When our 53.5 g quadcopter lands on its back, something other than the camera lens must meet the floor. That is the visor's job, at the front of the canopy's crown.

Heights are from the floor the craft stands on; x is from its centre, nose negative. The crown under the visor is at 43.5 mm on the centre line and falls to about 39.5 mm at 10 mm to each side. It has two bosses for M1.4 screws from above, at x -10, y ±8.5 mm. The lens, fully tilted, reaches 42.5 mm at x -17. Two fins behind reach 48.5 mm, and the visor should stand slightly above them; the craft may be 55 mm high. A saddle starts at x -4 mm. The worst knock is a 1 m drop, 0.5 J, down to 5 °C. 20,000 a year.

The floor must meet this piece first, so I make it an arch that can give. Its top is at 49.1 mm, 0.6 mm above the fins and over 6 mm above the lens. PP suits a part that should bend and spring back, and injection moulding suits the number.

The arch is 1.3 mm thick and stands 4.3 mm clear of the crown at the middle, which is its room to flex. Only two solid feet touch the canopy, round the screws, so the screws clamp plastic on plastic and don't pull the arch down.

Two pairs of slots go right through to save mass. A third pair stops at 41.8 mm and forms flat seats for the screw heads. All of them run vertically, so the mould needs no slides. In plan the piece ends just short of the saddle. Whether it survives the full 0.5 J is for a drop test.

The model, in build123d:

```python
"""Visor."""

import functools
import math
from build123d import *

CLEAR_D = 1.6
SPINE = [(-28, 14), (-26.9, 22.5), (-25.2, 29), (-22.2, 36), (-17.3, 41.6), (-10.5, 43.5), (-3, 43.3), (4, 40.8), (10, 36.4), (16, 30.2), (21, 23.2), (25.3, 14)]
CREASE = [(-24.8, 14), (-24, 22.5), (-23, 28.5), (-21.3, 34), (-18, 38.3), (-11, 39.5), (-4, 38.7), (2.5, 37.1), (8, 34.4), (13.3, 29.8), (17.6, 23), (21.5, 14)]
CREASE_Y = 10
SHOULDER = (26, 0.6, 0.3)  # y of its far edge, and the crease's scale there in x and z
VISOR_ARCH = [(0, 49.1), (2.2, 48.5), (6.5, 45.2), (11.5, 39.4)]
VISOR_T = 1.3
TRIM_EDGE = 0.5
VISOR_PLAN = [(-18.4, 0, 3), (-15.7, 6.7, 6), (-12.2, 10.4, 1), (-7.3, 10.4, 1), (-4.2, 0, 3)]
VISOR_SLOTS = [
    [(-15.9, 0.7), (-15.2, 2.6), (-6.1, 2.6), (-5.5, 0.7)],
    [(-14.4, 4), (-13.6, 5.9), (-7.1, 5.9), (-6.5, 4)],
    [(-12.9, 7.1), (-11.3, 9.6), (-8.5, 9.6), (-7.8, 7.1)],
]
VISOR_SCREW = (-10, 8.5, 41.8)  # x, y and height of the head's seat


def rounded(corners):
    """A face through corners (u, v, radius)."""
    face = Face(Wire.make_polygon([c[:2] for c in corners]))
    for u, v, r in corners:
        if r:
            face = face.fillet_2d(r, [face.vertices().sort_by_distance((u, v, 0))[0]])
    return face if face.normal_at().Z > 0 else -face


def both_sides(half):
    """The corners of a plan that is symmetric about y = 0, from its +y half."""
    return half + [(x, -y, *rest) for x, y, *rest in half[-2:0:-1]]


def block(x, y, length, width, angle=0):
    return Pos(x, y) * Rot(0, 0, angle) * Face.make_rect(length, width)


def pin(x, y, d, z0, z1):
    return Solid.make_cylinder(d / 2, z1 - z0, Plane((x, y, z0)))


def with_mirror(shape, plane=Plane.XZ):
    return [shape, shape.mirror(plane)]


def shifted(points, by):
    """An open curve's points, moved square to it: outward for a curve that runs clockwise."""
    out = []
    for k, (u, v) in enumerate(points):
        (u0, v0), (u1, v1) = points[max(k - 1, 0)], points[min(k + 1, len(points) - 1)]
        step = by / math.hypot(u1 - u0, v1 - v0)
        out.append((u - (v1 - v0) * step, v + (u1 - u0) * step))
    return out


def steps(points):
    """Parameters for splines through rows like this one, so that a loft's lines run from point to point."""
    run = [0]
    for a, b in zip(points, points[1:]):
        run.append(run[-1] + math.dist(a, b))
    return run


@functools.cache
def crown(lift=0.0):
    """The arched top of the canopy with its two shoulders, lift outside its skin."""

    def section(points, y):
        arch = Edge.make_spline([(x, y, z) for x, z in points], parameters=steps(SPINE))
        return Wire([arch, Edge.make_line(arch @ 1, arch @ 0)])

    far_y, sx, sz = SHOULDER
    y, base = CREASE_Y + 0.65 * lift, CREASE[0][1]
    crease = shifted(CREASE, 0.8 * lift)
    far = shifted([(x * sx, base + (z - base) * sz) for x, z in CREASE], 1.5 * lift)
    with BuildPart() as body:
        add(Solid.make_loft([section(crease, -y), section(shifted(SPINE, lift), 0), section(crease, y)]))
        add([Solid.make_loft([section(crease, side * y), section(far, side * far_y)]) for side in (-1, 1)])
    return body.part


def upright(face, z0=15, z1=55):
    return Solid.extrude(Pos(0, 0, z0) * face, (0, 0, z1 - z0))


def top_edges(blank):
    """The edges between a trim piece's arched top and its upright sides."""
    top = blank.faces().filter_by(lambda f: f.normal_at().Z > 0.2).sort_by(SortBy.AREA)[-1]
    return top.edges().filter_by(lambda e: e.bounding_box().max.Z > blank.bounding_box().min.Z + 0.1)


def visor_arch(lift):
    """All under the visor's arch, lift outside its top."""
    points = shifted([(-y, z) for y, z in VISOR_ARCH[:0:-1]] + VISOR_ARCH, lift)
    with BuildPart() as arch:
        with BuildSketch(Plane.YZ.offset(-21)):
            with BuildLine():
                Spline(*points)
                Polyline(points[-1], (points[-1][0], 30), (points[0][0], 30), points[0])
            make_face()
        extrude(amount=20)
    return arch.part


def visor_blank():
    """The visor as seen from above, full down to the canopy."""
    with BuildPart() as blank:
        add(upright(rounded(both_sides(VISOR_PLAN)), 35))
        add(visor_arch(0), mode=Mode.INTERSECT)
        fillet(top_edges(blank.part), TRIM_EDGE)
        add(visor_slots(VISOR_SLOTS[2:], VISOR_SCREW[2]), mode=Mode.SUBTRACT)
    return blank.part


def visor_slots(slots, floor):
    return [s for slot in slots for s in with_mirror(upright(rounded([(x, y, 0.6) for x, y in slot]), floor))]


def visor_holes():
    return [*visor_slots(VISOR_SLOTS[:2], 36), *with_mirror(pin(*VISOR_SCREW[:2], CLEAR_D, 36, VISOR_SCREW[2]))]


def visor_room():
    """The canopy, and the air between it and the visor."""
    with BuildPart() as room:
        add(visor_arch(-VISOR_T))
        add(with_mirror(upright(block(VISOR_SCREW[0] - 0.3, VISOR_SCREW[1] + 2.5, 6.6, 9))), mode=Mode.SUBTRACT)  # the pads under the screws
        add(crown())
    return room.part


with BuildPart() as visor:
    add(visor_blank())
    add(visor_room(), mode=Mode.SUBTRACT)
    add(visor_holes(), mode=Mode.SUBTRACT)

result = visor.part
```
